One of two crossing halves of a pocket tool's pliers; 200,000 a year. Datum: the joint's axis, x toward the nose, y toward this half's tang, jaws shut.

- Joint pin: 4.45 mm shoulder, 90° head 5.94 mm across, flush outside. The opposite half bears on the mid-plane with a 6.2 mm radius disc.
- The opposite half's heel, 7.5 mm from the axis at 72° to x, must be stopped after 24° of opening.
- Handle pivot: 3.9 mm barrel at (-13.3, 6.8), between walls 9.6 mm apart; rings fill the rest.
- Handle's spring tongue: 6 x 1.2 mm, pressing with 25 N, 4 mm from that pivot, its end 0.5 mm past the pivot's foot. It lies at 14° to x folded and 176° in use. It must be caught when folded and take 2.1 kN endways in use.
- Return spring: 3 mm across. With this half 2.5° open, its axis is 9 mm behind the joint and its end 5 mm off the centre line.
- Nose at least 28 mm long, carrying 360 N; it grips flat and round work and cuts 1.5 mm soft steel wire. Rain and sweat.

The shape is solid, with a stepped joint, teeth and a cam, so it is investment cast in 420 stainless, then hardened. The joint face, cutter and 4.5 mm bore are ground afterwards.

The half is 5 mm thick and cut to half of that at the joint. The nose is 32.5 mm long, so 24° opens the tips 13.5 mm, and it thins to 2.4 mm. Sixteen fine teeth hold flat work, and a coarse hollow behind them holds round work. The cutter is bevelled from 7.4 to 11.5 mm from the joint, where the lever is short.

The tang's rim has a 40° ramp that rises 0.35 mm past the folded tongue's end and so catches it, a 4.47 mm round that lifts it only 0.47 mm, and a flat ending in a shoulder. The shoulder is undercut 5°, so the 2.1 kN seats the tongue.

Squeezing pulls the inside corners open. Throat and cutter root are therefore R0.6 and the coarse gullets R0.4.

CAD program (CadQuery, mm):

```python
"""Upper jaw, drawn upside down: its countersunk outside faces -z."""

from math import cos, hypot, radians, sin, tan
import cadquery as cq

HOLE = 4
SHEET = 1.2
TONGUE_TIP, RAMP = -0.5, 9.5  # the handle's tongue: where it ends, from the pivot's foot, and its slope to the handle in degrees
UNDERCUT = 5  # the stop face leans over the tongue's end, so that thrust seats it
PIVOT_Y = 7.4
TILT = 2
RIVET_X = 13
HANDLE_SWING, AJAR, JAW_OPEN = 162, 2.5, 24  # folded, each jaw stands AJAR off the centre line
JAW_T, JAW_L, TIP_T = 5, 32.5, 2.4
JAW_BACK = [(JAW_L, -1.3), (20, -4.6), (10, -6.9)]
DISC_R, RECESS_R, FOOT_R, HEEL_R, HEEL_ANGLE = 6.2, 6.8, 0.5, 7.5, 72  # the heel stops the opening
CROTCH_R, GULLET_R = 0.6, 0.4  # the inside corners that a squeeze pulls open are cast round
HEEL_RELIEF = 0.35  # clears the round in the other half's throat
JAW_HOLE, SINK_D = 4.5, 6


def turned(x, y, angle):
    a = radians(angle)
    return cq.Vector(x * cos(a) - y * sin(a), x * sin(a) + y * cos(a))


TANG = turned(-RIVET_X, PIVOT_Y, AJAR)
TANG_FLAT, TANG_HALF, SHOULDER, STOP_AT, DIP = 4, 2, 5.5, TONGUE_TIP - 0.05, 0.3  # the open flat's corner sets the tang's round, and so the tongue's lift
CATCH, CATCH_H = 40, 0.35  # folded, the tongue's end lies on a ramp below a step, which draws the handle shut
CUTTER_FROM, CUTTER_TO, CUTTER_LAP, CUTTER_RELIEF, CUTTER_ANGLE = 7.4, 11.5, 0.6, 1.3, 55  # the bevel begins clear of the lap joint's step
COARSE_PITCH, COARSE_CRESTS, FINE_PITCH, FINE_DEPTH, FINE_TEETH = 1.4, (1.4, 1.6, 1.5, 1.2, 0.7), 0.8, 0.3, 16
SPRING_X = 4
SPRING_L = 10
POCKET_D = 3.4


def jaw_blank():
    """The jaw's outline at full thickness."""
    shut = TILT + AJAR + RAMP
    opened = shut + HANDLE_SWING
    rim = lambda points, angle: [TANG + turned(x, y, angle) for x, y in points]
    radius, crest = hypot(TANG_FLAT, TANG_HALF), TANG_FLAT + CATCH_H
    ramp = [(TONGUE_TIP - (y - TANG_FLAT) / tan(radians(CATCH)), y) for y in (TANG_FLAT - DIP, crest)]
    catch = rim([*ramp, (-((radius**2 - crest**2) ** 0.5), crest)], shut)
    face = [cq.Vector(STOP_AT, TANG_FLAT + SHEET) + turned(0, y - TANG_FLAT - SHEET, -UNDERCUT) for y in (TANG_FLAT - DIP, SHOULDER)]
    stop = rim([(TANG_HALF, TANG_FLAT), (DIP, TANG_FLAT), *[(p.x, p.y) for p in face]], opened)
    teeth = [(CUTTER_TO, CUTTER_LAP), (CUTTER_TO, -CUTTER_RELIEF)]
    for i, crest in enumerate(COARSE_CRESTS):
        x = CUTTER_TO + COARSE_PITCH * (i + 1)
        teeth += [(x - COARSE_PITCH / 2, -crest - 0.6), (x, -crest)]
    teeth.append((x + COARSE_PITCH / 2, -1))
    throat_foot = turned(DISC_R, 0, HEEL_ANGLE + JAW_OPEN)
    gullets, crotches = teeth[2::2], [(DISC_R, CUTTER_LAP), (throat_foot.x, throat_foot.y)]
    teeth += [(JAW_L - FINE_PITCH * i / 2, -FINE_DEPTH * (i % 2)) for i in range(2 * FINE_TEETH, -1, -1)]
    heel, throat = turned(HEEL_R, 0, -HEEL_ANGLE), turned(HEEL_R, 0, HEEL_ANGLE + JAW_OPEN)

    # nose, with the heel's relief and the disc
    nose = (
        cq.Workplane("XY")
        .polyline([heel, turned(DISC_R + 2 * HEEL_RELIEF, 0, -HEEL_ANGLE)])
        .threePointArc(
            turned(DISC_R + HEEL_RELIEF, HEEL_RELIEF, -HEEL_ANGLE),
            turned(DISC_R, 0, -HEEL_ANGLE),
        )
        .threePointArc((-DISC_R, 0), ((DISC_R**2 - CUTTER_LAP**2) ** 0.5, CUTTER_LAP))
        .polyline([*teeth, JAW_BACK[0]], includeCurrent=True)
        .spline([*JAW_BACK[1:], heel], includeCurrent=True)
        .close()
        .extrude(JAW_T / 2, both=True)
    )
    # tang: the catch, the round, the open flat and the stop shoulder
    tang = (
        cq.Workplane("XY")
        .polyline(catch)
        .threePointArc(TANG + cq.Vector(-radius, 0), stop[0])
        .polyline([*stop[1:], (-4, 1.6), (0, 0), throat], includeCurrent=True)
        .spline([(-3, 7.5), (-7, 8.7), (-11, 10.1), catch[0]], includeCurrent=True)
        .close()
        .extrude(JAW_T / 2, both=True)
    )
    blank = nose.union(tang)
    for corners, size in (([(-DISC_R, 2)], 0.8), (crotches, CROTCH_R), (gullets, GULLET_R)):
        upright = blank.edges("|Z")
        edges = [upright.edges(cq.selectors.NearestToPointSelector((x, y, 0))).val() for x, y in corners]
        blank = blank.newObject(edges).fillet(size)
    return blank


def jaw_body():
    """The casting."""
    recess = (
        cq.Workplane("XY")
        .circle(RECESS_R)
        .extrude(JAW_T)
        .union(
            cq.Workplane("XY")
            .box(CUTTER_TO + 2 * FOOT_R, 3 * CUTTER_RELIEF, JAW_T, centered=False)
            .translate((0, -CUTTER_RELIEF, 0))
        )
        .faces("<Z")
        .edges()
        .fillet(FOOT_R)
    )
    taper = (
        cq.Workplane("XZ")
        .polyline([(RECESS_R, JAW_T / 2), (JAW_L, TIP_T / 2), (JAW_L, JAW_T / 2)])
        .close()
        .extrude(2 * HEEL_R, both=True)
    )
    return jaw_blank().cut(taper).cut(taper.mirror("XY")).cut(recess)


# what a wheel takes off the underside along the cutter's edge
bevel = (
    cq.Workplane("YZ", origin=(CUTTER_FROM, CUTTER_LAP, -0.05))
    .polyline([(0, 0), (-JAW_T / tan(radians(CUTTER_ANGLE)), -JAW_T), (1, -JAW_T), (1, 0)])
    .close()
    .extrude(CUTTER_TO - CUTTER_FROM)
)
rivet_hole = cq.Workplane("XY").circle(HOLE / 2).extrude(JAW_T, both=True).translate(TANG)
pocket = (
    cq.Workplane("XZ", origin=(SPRING_X - RIVET_X, SPRING_L / 2, 0))
    .circle(POCKET_D / 2)
    .extrude(SPRING_L / 2)
    .rotate((0, 0, 0), (0, 0, 1), AJAR)
)

result = (
    jaw_body()
    .cut(bevel)
    .faces("<Z")
    .workplane(centerOption="ProjectedOrigin", origin=(0, 0, 0))
    .cskHole(JAW_HOLE, SINK_D, 90, depth=JAW_T)
    .cut(rivet_hole)
    .cut(pocket)
)
```
